- Shield the valves, regulator and wiring on a moving dispensing head from knocks and stray sealant. It must come off without undoing any hose.
- Datum: the head's upright mounting plate, 212 wide and 15 thick; its rear face, centre line and top edge.
- The plate has M4 threads in both side edges, 7.5 ahead of the rear face, at 25, 155 and 285 below the top.
- Contents to clear: a motor reaching 105.2 to the left and 152 ahead of the rear face, up to 273 below the top; a cable reaching 164 ahead. The motor's square case ends 298 below the top, under a round cap reaching 101.2 to the left. Its belt is taut with the motor as given; slots let the motor shift up to 4.25 either way sideways to fit and tension it. Each 1 further left would stretch the belt by 1.5.
- A lid 215 wide closes the top and reaches 167 ahead.
- Outside, a thin air line hangs 177 ahead.
- Cables and drive parts pass out below. 40 a year.

Hoses and cables leave at top and bottom, so a closed box would trap them. I make three sides only: a U of 1.5 mm DC01 with two bends, open at the back, top and bottom. It slides off forwards once six screws are out and the thin air line is held aside.

The sides lie on the plate's edges, which makes the cover 215 wide outside, flush with the lid. A plain left side leaves the motor only 0.8 mm. A belt that is 0.5 mm long, and gives 0.3 mm when tightened, lets it go 0.8 / 1.5 = 0.5 mm further left. That leaves 0.3 mm, and a folded side can be 0.5 mm out, so the two may touch. With the belt off, the slots even let the motor go 3.5 mm past the cover's inner face. So the bottom edge of the left side is cut 16 mm higher, from the rear edge to 157 ahead. That edge passes 3 mm above the motor's square case and 10 mm below the lowest screw. The round cap above the case keeps 0.5 mm even at the slots' end, which has to be checked at assembly.

The front stands 167 ahead of the plate's rear face. Inside, the cable keeps 1.5 mm; outside, the air line keeps 10.

The height is 311, so the lowest screws sit 26 mm above the bottom edge, and 10 mm on the left, where it is cut higher. The holes are 4.5 mm for M4. Laser cutting and a press brake need no tooling of their own, and powder coating keeps off rust and lets fresh silicone be wiped off; once cured, it has to be peeled or scraped off.

The model, in CadQuery:

```python
"""Head cover. The plate's rear face is at y = -113, its top edge at z = 620 and its centre line at x = 0; ahead is -y, left is -x."""

import cadquery as cq

CLEAR = {4: 4.5, 5: 5.5, 6: 6.6, 8: 9, 10: 11, 12: 13.5}  # clearance holes
SKIN = 1.5
GUIDE = {20: (20, 17.5, 44, 30, 77.5, 36, 32, 5, 9), 15: (15, 15, 34, 28, 62, 26, 26, 4, 10)}
PLATE_T = 15
BEAM_PAD_T = 10
HEAD_W = 212
BACK_Y = -BEAM_PAD_T - GUIDE[20][3]
FRONT_Y = BACK_Y - PLATE_T
RISER = (20, 30)
SLIDE_BACK = FRONT_Y - RISER[1] - GUIDE[15][3]
SLIDE_Z = (100, 620)
COVER_Y = -280
COVER_Z = 309
COVER_SCREWS = (335, 465, 595)
MOTOR_RELIEF = (157, 16)  # in the left side's bottom edge: length from the rear edge, height


def block(width, front, radius):
    """A block from front to the plate's rear face, with its front upright edges rounded."""
    return (
        cq.Workplane("XY", origin=(0, front, COVER_Z))
        .box(width, SLIDE_BACK - front, SLIDE_Z[1] - COVER_Z, centered=(True, False, False))
        .edges("|Z and <Y")
        .fillet(radius)
    )


cover = block(HEAD_W + 2 * SKIN, COVER_Y, 2 * SKIN).cut(block(HEAD_W, COVER_Y + SKIN, SKIN))

screws = (
    cq.Workplane("YZ")
    .pushPoints([(SLIDE_BACK - PLATE_T / 2, z) for z in COVER_SCREWS])
    .circle(CLEAR[4] / 2)
    .extrude(HEAD_W, both=True)
)

length, height = MOTOR_RELIEF
relief = (
    cq.Workplane("XY", origin=(-HEAD_W / 2 - 2 * SKIN, SLIDE_BACK - length, COVER_Z))
    .box(3 * SKIN, length, height, centered=False)  # clears the motor's case at its slots' end
)

result = cover.cut(screws).cut(relief)
```
